- Separates the two stages of an oil-sealed vane pump, supports the inner ends of both rotors, and leads gas, oil and ballast air across.
- Datum: shaft axis; z = 0 at the second stage's face, z = 30 at the first's; y up (mm).
- Both stages have a 120 bore, centred 9 below the axis.
- Gas arrives at z = 30 through a 12 hole at x = −24, y = 57. The second stage takes it in at x = 35, y = 52.
- Journals of 24.96, at 1,400 rpm: the first rotor's reaches 18 into the plate with 765 N, the second's 11.5 with 245 N.
- Oil gallery, 6 wide, 3 bar, at x = 0, y = 76. It must also supply one M6 × 0.75 jet per face, at x = −36, y = 78.
- Ballast air comes from the first stage's side at x = −51, y = 50, and must not flow back.
- The stack's four M8 screws pass through at x = ±54, y = −54 and 36. Two 6 mm dowels set the plate on the first stage, at x = −38, y = 47 and x = 38, y = −65. Two more, pressed into the plate, set the second stage, at x = −58, y = 60 and x = 22, y = 72.
- 600 a year, at about 75 °C.

Both journals run directly in the plate, so it is grey iron: sand-cast, bored, and ground flat on both faces, which seal the stages. One 25 mm bore serves both rotors. Behind the 1 mm lead-ins the first has 765 / (25 × 17 − 38) = 2.0 MPa, and the second 245 / (25 × 10.5) = 0.9 MPa. A plugged drilling at z = 23 brings gallery oil to the bore.

The gas passes through an 11.5 mm hole, then along an open channel in the second stage's face, 9 mm wide and 14 mm deep. The channel follows a 70 mm arc round the 120 mm bore, so over 4 mm of land stays beside it. Its floor is 5.5 mm short of the oil drilling.

A second plugged drilling, from the side, ends in the gallery and crosses the hole that holds both jets, so one way supplies both faces.

For the ballast air, a 4 mm hole opens into a 7.5 mm room, 16 mm deep. The step between them is the seat for a sprung 6 mm ball.

CAD program (FreeCAD, mm):

```python
"""Middle plate."""

import math
import FreeCAD as App
import Part
from FreeCAD import Vector

DRAFT = 1  # castings fall away from their parting
CLEAR = {3: 3.4, 4: 4.5, 5: 5.5, 6: 6.6, 8: 9}
LEAD_IN, LEAD_SLOPE = 1, math.tan(math.radians(30))  # at both ends of the bearing
BALLAST = (24, -51)
BORE_D, ROTOR_D = 120, 102  # of both stages
BORE_AT = (0, (ROTOR_D - BORE_D) / 2)
PLATE_T = 30
BODY_R, BODY_TOP = 69, 88
BODY_FILLET = 6  # where the round wall meets the flat ones
BODY = [(-65, -65, 11), (0, -65), (0, -74), (50, -74, 11), (65, -59, 11), (65, 46, 8), (14, BODY_TOP + 3, 8), (-65, BODY_TOP + 3)]
BOLTS = [(-54, -54), (54, -54), (54, 36), (-54, 36)]
DOWELS = [(-38, 47), (38, -65)]
DOWEL_DEPTH = 10
UPPER_DOWELS = [(22, 72), (-58, 60)]  # from the second stator into the middle plate
DOWEL_TIGHT = 5.99
DOWEL_SLIP = 6.02
BEARING_D = 25
GALLERY, AIRWAY, WAY_D, FEED_Z = (0, 76), (BALLAST[1], 50), 6, 23  # oil and ballast air
PLUG_D = 8
PLUG_PITCH = 1
PLUG_TAP = 11
OIL_JET, JET_THREAD, JET_PITCH, JET_TAP = (-36, 78), 6, 0.75, 7  # two jets flood the stages' exhaust valves with oil, and drain the gallery at a stop
JET_SINK_D, JET_SINK, CROSSWAY, CROSSWAY_L, BODY_SIDE = 11, 1, (OIL_JET[1], 13), 69, BODY[0][0]
TRANSFER, TRANSFER_END, GAS_D, TRANSFER_DEPTH = (-24, 57), (35, 52), 12, 14
TRANSFER_R = 70
TRANSFER_W = 9
BALL_SEAT_D = 4
BALL_ROOM_D = 7.5
BALL_ROOM = 16
OVER = 1  # cutters start this far outside the face


def toward(angle):
    return Vector(math.cos(angle), math.sin(angle), 0)


def on(side, level, points):
    """Places on the face that looks toward side; points give the other two coordinates."""
    k = "XYZ".index(side[1])
    way = Vector(*[int(side[0] + "1") if i == k else 0 for i in range(3)])
    return [(Vector(*p[:k], level, *p[k:]), way) for p in points]


def holes(places, d, depth):
    return [Part.makeCylinder(d / 2, depth + OVER, at + way * OVER, way * -1) for at, way in places]


def plugged(places, depth):
    return holes(places, PLUG_D, PLUG_TAP) + holes(places, PLUG_D - PLUG_PITCH, depth)


def lead_in(side, level, d, at=(0, 0)):
    return [Part.makeCone(d / 2 + LEAD_IN * LEAD_SLOPE, d / 2, LEAD_IN, place, way * -1)
            for place, way in on(side, level, [at])]


def corner(i):
    """The arc that rounds a corner of BODY: centre, radius, first and last angle of the outward normal."""
    (x0, y0), (x, y), (x1, y1) = [BODY[k][:2] for k in (i - 1, i, i + 1)]
    radius = BODY[i][2]
    first = math.atan2(y - y0, x - x0) - math.pi / 2
    last = math.atan2(y1 - y, x1 - x) - math.pi / 2
    centre = Vector(x, y, 0) - (toward(first) + toward(last)) * (radius / (1 + math.cos(last - first)))
    return [(centre, radius, first, last)]


def bulge(normal, before, after):
    """The round wall standing out between two flats, with its fillets (hollow, so of negative radius).

    before and after are the distances of the flats from the bore's axis.
    """
    bore = Vector(*BORE_AT, 0)
    reach = BODY_R + BODY_FILLET
    first = normal - math.acos((before + BODY_FILLET) / reach)
    last = normal + math.acos((after + BODY_FILLET) / reach)
    return [
        (bore + toward(first) * reach, -BODY_FILLET, normal, first),
        (bore, BODY_R, first, last),
        (bore + toward(last) * reach, -BODY_FILLET, last, normal),
    ]


def body_section(z, inset):
    """The outline of the body at height z, moved inward by inset."""
    left, right = -BODY[0][0], BODY[4][0]
    arcs = (
        bulge(-math.pi, left, left)
        + corner(0)
        + bulge(-math.pi / 2, BORE_AT[1] - BODY[0][1], BORE_AT[1] - BODY[2][1])
        + corner(3)
        + corner(4)
        + bulge(0, right, right)
        + corner(5)
        + corner(6)
    )
    up = Vector(0, 0, z)
    top_left = Vector(BODY[-1][0] + inset, BODY[-1][1] - inset, z)
    edges = []
    here = top_left
    for centre, radius, first, last in arcs:
        start, middle, end = [centre + toward(a) * (radius - inset) + up for a in (first, (first + last) / 2, last)]
        if here.distanceToPoint(start) > 0.001:
            edges.append(Part.LineSegment(here, start).toShape())
        edges.append(Part.Arc(start, middle, end).toShape())
        here = end
    edges.append(Part.LineSegment(here, top_left).toShape())
    return Part.Wire(edges)


def body_casting(z0, z1, parting):
    """The outside of a stator or plate, drafted both ways from its parting."""
    slope = math.tan(math.radians(DRAFT))
    sections = [body_section(z, abs(z - parting) * slope) for z in (z0, parting, z1)]
    return Part.makeLoft(sections, True, True)


def plate(thickness, bolts=BOLTS, dowels=DOWELS):
    body = body_casting(0, thickness, thickness / 2)
    body = body.cut(Part.makeBox(200, 20, thickness + 20, Vector(-100, BODY_TOP, -10)))
    for tool in holes(on("-Z", 0, bolts), CLEAR[8], thickness) + holes(on("-Z", 0, dowels), DOWEL_SLIP, thickness):
        body = body.cut(tool)
    return body


def oil_feed(z, floor=0):
    """Bearing, and a plugged drilling down to it from the oil gallery."""
    return holes(on("-Z", 0, [(0, 0)]), BEARING_D, PLATE_T) + plugged(on("+Y", BODY_TOP, [(0, z)]), BODY_TOP - floor)


def arc_slot(start, end, radius, width, depth):
    """A round-ended slot along an arc that bends clockwise from start to end."""
    start, end = Vector(*start, 0), Vector(*end, 0)
    chord = end - start
    half = math.asin(chord.Length / 2 / radius)
    crown = math.atan2(chord.y, chord.x) + math.pi / 2
    centre = (start + end) * 0.5 - toward(crown) * (radius * math.cos(half))
    first, last = crown + half, crown - half
    outer, inner = radius + width / 2, radius - width / 2
    a, b, c = [centre + toward(t) * outer for t in (first, crown, last)]
    d, e, f = [centre + toward(t) * inner for t in (last, crown, first)]
    wire = Part.Wire([
        Part.Arc(a, b, c).toShape(),
        Part.Arc(c, end + toward(last - math.pi / 2) * (width / 2), d).toShape(),
        Part.Arc(d, e, f).toShape(),
        Part.Arc(f, start + toward(first + math.pi / 2) * (width / 2), a).toShape(),
    ])
    return Part.Face(wire).extrude(Vector(0, 0, depth))


middle = plate(PLATE_T)
tools = oil_feed(FEED_Z)
for at, d in [(GALLERY, WAY_D), (TRANSFER, GAS_D - 0.5), (AIRWAY, BALL_SEAT_D), (OIL_JET, JET_THREAD - JET_PITCH)]:
    tools += holes(on("-Z", 0, [at]), d, PLATE_T)
for side, level in [("-Z", 0), ("+Z", PLATE_T)]:
    tools += lead_in(side, level, BEARING_D)
    tools += holes(on(side, level, [OIL_JET]), JET_THREAD, JET_TAP)
    tools += holes(on(side, level, [OIL_JET]), JET_SINK_D, JET_SINK)
tools += plugged(on("-X", BODY_SIDE, [CROSSWAY]), CROSSWAY_L)
tools += holes(on("-Z", 0, [AIRWAY]), BALL_ROOM_D, BALL_ROOM)
tools += holes(on("-Z", 0, UPPER_DOWELS), DOWEL_TIGHT, DOWEL_DEPTH)
# channel from the first stage to the second
tools.append(arc_slot(TRANSFER, TRANSFER_END, TRANSFER_R, TRANSFER_W, TRANSFER_DEPTH))
for tool in tools:
    middle = middle.cut(tool)

result = middle.removeSplitter()
Part.show(result)
```
